A cover is wanted for the encoder at the back of a servo motor, 6,000 a year, splashed with coolant.

- Datum: its mouth face, which lies on a gasket; Z to the rear, Y up.
- The bracket in front has a centring step 122.94 across that enters by 2.7, M4 threads at (59, -34) and its quarter turns, and a 3 mm dowel at (25, -61) that enters by 5.2.
- Encoder and wire loops fill a space of radius 57, 32 deep.
- A signal receptacle points up at Z 18.7: flange 38.1 square, four M3 screws 29.4 apart, barrel 28.6 across and 6 long below the flange. A plug 16.4 by 5.3 must pass through its hole first.
- The receptacle lies on a gasket, 0.8 thick when squeezed, stands 22.5 above it and must end within 125 of the axis.
- The motor's mounting screws, heads 13 across, are reached from behind at radius 72.5 on the diagonals.
- The well leaves 76 behind the mouth.

This is a deep thin shell with one large hole across its depth. Die casting in A380 gives it walls of about 3 mm; the receptacle's hole lies across the die's draw, so a slide cores it and milling opens it to 30.

- The outline is a 129 round with four arms, and it leaves the diagonals open for a driver.
- The crown is 40.7 deep, but the ears with the screws stop at 36.2. A 4 mm screw head therefore ends 0.5 inside the crown.
- The mouth is bored to 123, 3.2 deep, to centre on the bracket's step.
- The dowel's hole is 3.2 wide and 7 deep: it sets the angle without fighting the step.
- A pad 41 wide gives the 38.1 flange a flat seat 69.5 above the axis. The receptacle then ends near 93.
- Bosses for screws and dowel stay outside radius 60, clear of the wire loops.

The part in CadQuery (millimetres):

```python
"""Encoder cover."""

import cadquery as cq
from math import cos, hypot, radians, sin

SQUARE = 130
HALF = SQUARE / 2
ARM, TUBE_R = 79, 64.5  # the body's section: a tube with four arms
ROOT_R, TIP_R = 2, 0.8
DRAFT, STOCK = 1, 0.5  # die castings: outside, and metal left for machining
CAST_R = 0.5
BRACKET_REAR = 223
EAR_END = 260
COVER_END = 264.5
GASKET_SET = 0.8
COVER_SCREW_AT = (59, -34)
DOWEL_AT, DOWEL_D, DOWEL_DEPTH, DOWEL_SLIP = (25, -61), 3, 7, 3.2  # tight in the brackets, free in frame and cover
STEP_D = 123
COVER_FRONT = BRACKET_REAR + GASKET_SET
COVER_L, EAR_L = COVER_END - COVER_FRONT, EAR_END - COVER_FRONT
CROWN_ARM, COVER_WALL, MOUTH_DEPTH, COVER_SCREW_HOLE = 54, 3, 3.2, 4.5
PAD_W, PAD_TOP, PAD_END, PAD_HOLE = 41, HALF + 4.5, 262.5, 30
SIGNAL_SHELL = (38.1, 29.4, 31.8, 27.2, 28.6)  # MS3102A20-29P, 1 1/4-18 UNEF
SIGNAL_AT = 242.5


def turned(point, angle):
    """A point of the XY plane, turned about Z."""
    c, s = cos(radians(angle)), sin(radians(angle))
    return point[0] * c - point[1] * s, point[0] * s + point[1] * c


def pinwheel(point):
    return [turned(point, 90 * k) for k in range(4)]


def cross(half=HALF, arm=ARM, tube=TUBE_R, root=ROOT_R, tip=TIP_R):
    """The body's section."""
    return (
        cq.Sketch()
        .circle(tube)
        .rect(2 * half, arm)
        .rect(arm, 2 * half)
        .clean()
        .vertices()
        .filter(lambda v: hypot(v.X, v.Y) > tube + 1)
        .fillet(tip)
        .reset()
        .vertices()
        .filter(lambda v: abs(hypot(v.X, v.Y) - tube) < 1e-4)
        .fillet(root)
        .reset()
    )


def drafted(sketch, z, height, taper):
    """A sketch extruded from height z, narrowing on its way."""
    return cq.Workplane("XY", origin=(0, 0, z)).placeSketch(sketch).extrude(height, taper=taper)


def is_hollow(edge, solid):
    """Whether an edge is a sharp hollow one, which the die must have rounded."""
    faces = edge.ancestors(solid, "Face").Faces()
    middle = edge.positionAt(0.5)
    first, second = faces[0].normalAt(middle), faces[-1].normalAt(middle)
    return first.getAngle(second) > radians(30) and solid.isInside(
        middle + (first - second).normalized() * 0.05
    )


COVER_SCREW_POINTS = pinwheel(COVER_SCREW_AT)
COVER_MOUTH_CONTOUR = [(STEP_D / 2 + 0.8, -0.4), (STEP_D / 2, 0.4), (STEP_D / 2, MOUTH_DEPTH), (STEP_D / 2 - 1.5, MOUTH_DEPTH)]


def pad_profile(top):
    """The raised band on top of rear bracket and cover, at the parting of their dies."""
    bottom = HALF - 2
    return (
        cq.Sketch()
        .push([(0, (bottom + top) / 2)])
        .rect(PAD_W, top - bottom)
        .reset()
        .vertices(">Y")
        .fillet(1)
        .reset()
    )


def cover_casting():
    """The encoder cover as it leaves the die, which parts at its mouth."""
    inner = dict(half=HALF - 2.6, arm=ARM - 5.2, tube=STEP_D / 2 - STOCK, root=ROOT_R + 2, tip=2.5)
    ear_inside, crown_inside = EAR_L - COVER_WALL, COVER_L - COVER_WALL

    # the ears stop short of the crown, for the screw heads
    crown = cross(half=HALF + 5, arm=CROWN_ARM, tube=TUBE_R - 1)
    envelope = (
        cq.Workplane("XY")
        .box(2 * SQUARE, 2 * SQUARE, 2 * EAR_L)
        .union(drafted(crown, EAR_L, COVER_L - EAR_L, 2 * DRAFT))
    )
    pad = drafted(pad_profile(PAD_TOP + 1), -STOCK, PAD_END - COVER_FRONT + STOCK, DRAFT)
    body = drafted(cross(), -STOCK, COVER_L + STOCK, DRAFT).intersect(envelope).union(pad)

    # bosses for the screws and the dowel
    screw_bosses = drafted(
        cq.Sketch()
        .push(pinwheel((COVER_SCREW_AT[0] + 5, COVER_SCREW_AT[1] - 5)))
        .rect(20.4, 20.4)
        .reset()
        .vertices()
        .fillet(5.2)
        .reset(),
        COVER_L,
        -COVER_L - 1,
        1.6,
    )
    dowel_boss = (
        cq.Workplane("XY", origin=(DOWEL_AT[0], DOWEL_AT[1] - 3, COVER_L))
        .slot2D(6 + DOWEL_D + 5.4, DOWEL_D + 5.4, 90)
        .extrude(-COVER_L - 1, taper=1.6)
    )

    # the room inside
    crown_room = cross(half=HALF + 5, arm=CROWN_ARM - 2 * COVER_WALL, tube=TUBE_R - 5)
    room_envelope = (
        cq.Workplane("XY")
        .box(2 * SQUARE, 2 * SQUARE, 2 * ear_inside)
        .union(drafted(crown_room, ear_inside, COVER_L - EAR_L, 3))
    )
    room = (
        drafted(cross(**inner), -STOCK, crown_inside + STOCK, 1.6)
        .intersect(room_envelope)
        .cut(screw_bosses)
        .cut(dowel_boss)
    )

    casting = body.cut(room).solids()
    solid = casting.val()
    return casting.edges().filter(lambda e: is_hollow(e, solid)).fillet(CAST_R)


# the mouth and the pad are milled flat
machined = cq.Workplane("XY", origin=(0, -SQUARE, 0)).box(
    2 * SQUARE, SQUARE + PAD_TOP, SQUARE, centered=(True, False, False)
)
mouth = (
    cq.Workplane("XZ")
    .polyline(COVER_MOUTH_CONTOUR + [(COVER_MOUTH_CONTOUR[-1][0], COVER_MOUTH_CONTOUR[0][1])])
    .close()
    .revolve(360, (0, 0, 0), (0, 1, 0))
)
receptacle = (
    cq.Workplane("XZ", origin=(0, PAD_TOP, SIGNAL_AT - COVER_FRONT))
    .circle(PAD_HOLE / 2)
    .rarray(SIGNAL_SHELL[1], SIGNAL_SHELL[1], 2, 2)
    .circle(3 / 2)  # M3
    .extrude(10)
)
screw_holes = (
    cq.Workplane("XY", origin=(0, 0, -1))
    .pushPoints(COVER_SCREW_POINTS)
    .circle(COVER_SCREW_HOLE / 2)
    .extrude(COVER_L + 2)
)
dowel_hole = cq.Workplane("XY").moveTo(*DOWEL_AT).circle(DOWEL_SLIP / 2).extrude(DOWEL_DEPTH)

result = (
    cover_casting()
    .intersect(machined)
    .cut(mouth)
    .cut(receptacle)
    .cut(screw_holes)
    .cut(dowel_hole)
)
```
